An encoder is driven from a motor shaft through a loose slider with lugs. I need the hub that sits on each side of it, the same for both: 20,000 a year.

Datum: the shoulder on the shaft, on the axis. Both shafts have an 8.02 mm seat, 5 mm long. On the encoder's side a small ball bearing lies at the shoulder; the hub may touch its inner ring, up to 13.8 mm across, but nothing further out.

The slider's face is 5.5 mm from the datum. Its two lugs point at the hub: 4.06 mm wide, 4 mm high, and from 10.75 to 15.25 mm from the axis. They should spring in without lash and slide radially by a few hundredths. Torque is about 0.05 N m.

The encoder is fitted blind. If the lugs have missed, the fitter must see it. Room: 40 mm diameter.

A flat disc with two slots suits pressing and sintering, and 20,000 a year pay for the die. The bore is then reamed for the press fit, and the slots are milled, because their width decides the lash.

The disc is 32 mm across and 4 mm thick. A nose of 13.4 × 1 mm rests on the shoulder and the bearing's inner ring, and holds the disc 1 mm off the rest of the bearing.

The slots are 4 mm wide, so the 4.06 mm lugs are pinched. They start 8 mm from the axis and run out through the rim, which leaves the slider free to shift. Their mouths open to 5.7 mm over a depth of 1.5 mm and guide the lugs in.

Between the slots the disc is full. Lugs that miss stand on its face instead of sinking 3.5 mm, and the encoder visibly fails to seat.

CAD program (CadQuery, mm):

```python
"""Coupling hub."""

import math
import cadquery as cq

STUB_D = 8
HUB_D = 32
HUB_T = 4
HUB_NOSE_D = 13.4
HUB_NOSE_H = 1
HUB_L = HUB_T + HUB_NOSE_H
SLOT_W, SLOT_FROM, SLOT_LEAD, SLOT_LEAD_ANGLE = 4, 8, 1.5, 30


def slope(height, angle):
    """What a diameter loses over that height of draft."""
    return 2 * height * math.tan(math.radians(angle))


def facing(z, way=1):
    """A workplane on an end face that looks along +Z or -Z."""
    return cq.Workplane(cq.Plane(origin=(0, 0, z), xDir=(1, 0, 0), normal=(0, 0, way)))


SLOT_MOUTH_W = SLOT_W + slope(SLOT_LEAD, SLOT_LEAD_ANGLE)


def hub_slots(plane, width):
    x = SLOT_FROM + SLOT_W / 2 + HUB_D / 4
    return plane.pushPoints([(x, 0), (-x, 0)]).slot2D(HUB_D / 2 + width, width)


slots = hub_slots(facing(HUB_NOSE_H), SLOT_W).extrude(HUB_T)
slot_leads = hub_slots(facing(HUB_L, -1), SLOT_MOUTH_W).extrude(SLOT_LEAD, taper=SLOT_LEAD_ANGLE)

hub = (
    cq.Workplane("XY")
    .circle(HUB_NOSE_D / 2)
    .extrude(HUB_NOSE_H)
    .faces(">Z")
    .workplane()
    .circle(HUB_D / 2)
    .extrude(HUB_T)
    .faces(">Z")
    .workplane()
    .hole(STUB_D)
    .cut(slots)
    .cut(slot_leads)
)

result = hub
```
